- 1,200 a year, two in each robot.
- Holds one battery module down on a flat chassis plate. Pegs under the module already stop it from sliding.
- Module: 190 long, 92 wide, 104 high, 3 kg. Datum: the middle of its footprint, on the plate.
- A socket stands 8 mm out of each end of the module. It begins 15 mm to one side of the middle, so the middle must stay free for the strap and the socket free for its plug.
- A foam strip, 2 mm thick when squeezed, goes between strap and module.
- The plate has M4 threads on the module's long axis, 111 mm each way from the datum.
- Load: 30 N in any direction, when the robot is laid on its side for service.
- Indoors, dry.

A hat-shaped strip over the module does the job with two screws. It is laser-cut from 3 mm 5052-H32, which takes an inside bend radius of 3 mm, and folded four times.

Inside, it measures 192 mm by 106 mm. The length leaves 1 mm at each end for the module's tolerance. The height is the module plus the squeezed foam, so the feet come down flat on the plate and the foam alone sets the pressure.

The width is 24 mm. Half of that is 12 mm, which passes the sockets with 3 mm to spare.

Pressed at the middle of its top by 30 N, a 198 mm span sees 30 x 198 / 4 = 1,485 N mm. The section's modulus is 24 x 3² / 6 = 36 mm³, so the stress is 41 MPa, about a fifth of yield.

The feet run 21 mm out from the legs. That puts the 4.5 mm holes clear of the bend, with flat metal under the whole screw head.

The part in OpenSCAD (millimetres):

```openscad
// Battery strap. It lies along y, and is fitted along the robot.

$fn = 96;
eps = 0.01;

CLEAR_4 = 4.5;
BATTERY = [190, 92, 104];
STRAP_W = 24;
STRAP_T = 3;
STRAP_FOOT = 21;
STRAP_PAD = 2;
STRAP_SCREW_X = 111;

module drilled(d, depth) {
    translate([0, 0, -depth - eps])
        cylinder(d = d, h = depth + 2 * eps);
}

function unit(v) = v / norm(v);
function left(v) = [-v.y, v.x];

// Arc of a right-angled bend at b, shifted to the left of the line by shift.
function bend(a, b, c, r, shift) =
    let (
        u = unit(b - a),
        v = unit(c - b),
        centre = b + r * (v - u),
        radius = r - sign(cross(u, v)) * shift,
        steps = $fn / 4
    )
    [for (i = [0:steps])
        let (angle = 90 * i / steps)
        centre + radius * (sin(angle) * u - cos(angle) * v)];

// One side of the strip: line with its corners rounded, shifted to the left.
function edge(line, r, shift) =
    let (n = len(line) - 1)
    concat(
        [line[0] + shift * left(unit(line[1] - line[0]))],
        [for (i = [1:n - 1])
            each bend(line[i - 1], line[i], line[i + 1], r, shift)],
        [line[n] + shift * left(unit(line[n] - line[n - 1]))]
    );

function reversed(points) = [for (i = [len(points) - 1:-1:0]) points[i]];

// A strip along x, t thick, whose middle follows line in y and z; inside radii are t.
module folded(line, t, width) {
    rotate([90, 0, 90])
        linear_extrude(width, center = true)
            polygon(concat(
                edge(line, 1.5 * t, t / 2),
                reversed(edge(line, 1.5 * t, -t / 2))
            ));
}

// Middle line of a hat section, from its outside span and height.
function hat(span, height, foot, t) =
    let (side = [
        [span / 2 + foot, t / 2],
        [span / 2 - t / 2, t / 2],
        [span / 2 - t / 2, height - t / 2]
    ])
    concat([for (p = side) [-p.x, p.y]], reversed(side));

STRAP_LINE = hat(BATTERY[0] + 2 + 2 * STRAP_T, BATTERY[2] + STRAP_PAD + STRAP_T, STRAP_FOOT, STRAP_T);

module strap() {
    difference() {
        folded(STRAP_LINE, STRAP_T, STRAP_W);
        for (s = [-1, 1])
            translate([0, s * STRAP_SCREW_X, STRAP_T])
                drilled(CLEAR_4, STRAP_T);
    }
}

strap();
```
